A gearhead's 8 mm shaft must drive a floating bronze coupling disc, and this part joins them. Distances are from the shaft's end. Toward the gearhead, the shaft has a 1 mm flat for 16 mm, a pilot begins at 19.5 mm, and four screw heads leave a free circle of 25 mm from 13 to 17 mm. The other way, the disc, 24 mm across, lies from 2 to 7.5 mm. It has two opposite notches, 6 mm wide, with floors 7 mm from the axis and 0.3 mm entry chamfers.

Torque peaks at 5.4 N·m in both directions, no thrust may pass, and the disc is entered with only a small sight hole to see by. The inside of the drive is dry. Output: 300 a year.

Heat-treated 42CrMo4 gives hard dogs and strong threads in a small hub. It is turned from bar, the dogs are milled, and the whole is blackened.

The outside is 24 mm, which passes the screw heads with 0.5 mm to spare. An 8.03 mm socket takes 17 mm of the shaft. Two M5 set screws, 4.5 and 12 mm from the shaft's end, both land on the flat. Their grip at 5.4 N·m is still to be tested.

Two dogs, 5.95 mm thick, reach 4.5 mm into the disc. The bore between them is 19 mm, so they clear the notch floors. Their 1 mm tip chamfers, with the disc's own, let them enter from 1.3 mm off.

A 1 mm web closes the socket, with a 4 mm vent hole. It stops 1 mm short of the disc, so thrust does not pass.

The part in CadQuery (millimetres):

```python
"""Coupling hub. Z runs from the dogs' tips toward the gearhead; the shaft's end is at z = 6.5, the socket's floor."""

import cadquery as cq

LEAD = 0.5  # lead-in chamfers
MOUTH = 0.3  # a tapped hole's countersink, over its thread
PLAY, SLIP = 0.05, 0.03  # of faces that slide, and of the gearmotor's pilot and shaft
COUPLING_D, SLIDER_T = 24, 5.5
SLOT_W = 6
DOG_BORE = 19
DOG_LEAD = 1
TANG_T = SLOT_W - PLAY  # the dogs' thickness
WEB_T, VENT_D = 1, 4
SOCKET_DEEP = 17
SOCKET_FLOOR = SLIDER_T + WEB_T
HUB_L = SOCKET_FLOOR + SOCKET_DEEP
SET_M = 5
SET_TAP = 10.5
SETS_Z = (SOCKET_FLOOR + 4.5, SOCKET_FLOOR + 12)  # both on the flat
MOTOR_SHAFT_D = 8
SOCKET_D = MOTOR_SHAFT_D + SLIP


def half_section(*corners):
    """The sketch of a turned shape, from (diameter, z) corners."""
    return cq.Workplane("XZ").polyline([(d / 2, z) for d, z in corners]).close()


def tenon_cut(lead):
    """What is milled off both sides of the end z = 0 to leave dogs along Y, with their lead-in."""
    side = (
        cq.Workplane("XZ")
        .polyline([
            (TANG_T / 2 - lead, 0), (COUPLING_D, 0), (COUPLING_D, SLIDER_T),
            (TANG_T / 2, SLIDER_T), (TANG_T / 2, lead)])
        .close()
        .extrude(COUPLING_D, both=True)
    )
    return side.mirror("YZ", union=True)


hub = (
    half_section(
        (DOG_BORE, 0), (COUPLING_D, 0), (COUPLING_D, HUB_L), (SOCKET_D, HUB_L), (SOCKET_D, SOCKET_FLOOR),
        (VENT_D, SOCKET_FLOOR), (VENT_D, SLIDER_T), (DOG_BORE, SLIDER_T))
    .revolve(360, (0, 0, 0), (0, 1, 0))
    .faces(">Z").edges().chamfer(LEAD)
    .faces("<Z").edges(cq.selectors.RadiusNthSelector(-1)).chamfer(LEAD)
    .cut(tenon_cut(DOG_LEAD))
)

# the set screws' tapped holes, open into the socket
hub = (
    hub.copyWorkplane(cq.Workplane("XZ", origin=(0, -COUPLING_D / 2, 0)))
    .pushPoints([(0, z) for z in SETS_Z])
    .cskHole(SET_M, SET_M + MOUTH, 90, depth=SET_TAP)
)

result = hub
```
